Two posts hold up the rear of the rover's sensor deck and swing up with it when it opens; that makes 60 a year.

A 12 x 12 mm cross bar runs behind each post's foot. Take the bar's front face and underside as datum. An M4 x 30 countersunk screw comes forward through the bar, 6 mm up, on the post's centreline. The deck frame's underside is 76 mm up. An M5 x 14 countersunk screw comes down through its 6 mm thickness, 14 mm ahead of the bar.

A fixed rail ends 21 mm ahead of the bar, and the post must swing clear of it. Nothing may hang below the bar. The bar alone rests on the rover's lid, on a 1 mm pad; the posts' feet hang 1 mm clear of the lid. Allow 250 N down on each post from rough driving. Damp and muddy, and the posts are in plain sight.

The load is small. The foot hangs clear of the lid, so the 250 N passes into the cross bar, whose middle lies 16 mm behind the post's. That bends the post with 4 N m at most, or 3.2 MPa; with 0.6 MPa of plain pressure it stays under 4 MPa. The M4 screw takes the 250 N in shear, 28 MPa on its 8.8 mm², which is little for steel. The screws decide the section. With the M5 screw 14 mm ahead of the cross bar, a 20 mm deep post leaves 3.5 mm of metal in front of the thread and 1 mm to the rail.

So I take square 20 mm 6061-T6 bar, saw it to 76 mm and drill it in a jig. Stock bar has nearly sharp edges, so the four long ones are milled to 3 mm with a corner-rounding cutter. There is nothing else to mill. Tumbling takes off the burrs, and anodising suits the damp.

The foot has an M4 thread right across, 6 mm up. The screw reaches 18 mm into it, and a through hole is easier to tap and clean than a blind one. The top has an M5 thread, 10 mm deep and 4 mm ahead of the post's middle; the screw uses 8 mm of it. Flat faces against bar and frame keep the post square.

The model, in CadQuery:

```python
"""Rear post. The origin lies in the middle of its underside, 10 mm ahead of the cross bar's front face; y points forward, z up."""

import cadquery as cq

PITCH = {3: 0.5, 4: 0.7, 5: 0.8, 6: 1, 10: 1.5}
CORE = {3: 2.5, 4: 3.3, 5: 4.2, 6: 5, 10: 8.5}
RUN_OUT = 3  # pitches of drilled hole under a blind thread
SHEET = 3
HULL_HIGH = 161
GASKET_GAP = 1
LID_Z = HULL_HIGH + GASKET_GAP + SHEET
PIANO = dict(length=144, leaf=14, t=1, knuckle=4, rolls=12)
BAR = 12
POST = 20
POST_CORNER = 3
FRAME_Z = LID_Z + PIANO["t"]
POST_SCREW_OFF = 4
POST_THREAD = 10
DECK_Z = 251
RING_T = 6
RING_Z = DECK_Z - SHEET - RING_T
POST_L = RING_Z - FRAME_Z


def tapped(d, depth, at):
    """A blind thread with its run-out, down from the given place."""
    top = cq.Workplane("XY", origin=at)
    thread = top.circle(d / 2).extrude(-depth)
    core = top.circle(CORE[d] / 2).extrude(-(depth + RUN_OUT * PITCH[d]))
    return thread.union(core)


def slab(size, thickness):
    length, width, corner = size
    return (
        cq.Workplane("XY")
        .box(length, width, thickness, centered=(True, True, False))
        .edges("|Z")
        .fillet(corner)
    )


post = (
    slab((POST, POST, POST_CORNER), POST_L)
    .cut(cq.Workplane("XZ", origin=(0, 0, BAR / 2)).circle(4 / 2).extrude(POST, both=True))
    .cut(tapped(5, POST_THREAD, (0, POST_SCREW_OFF, POST_L)))
)

result = post
```
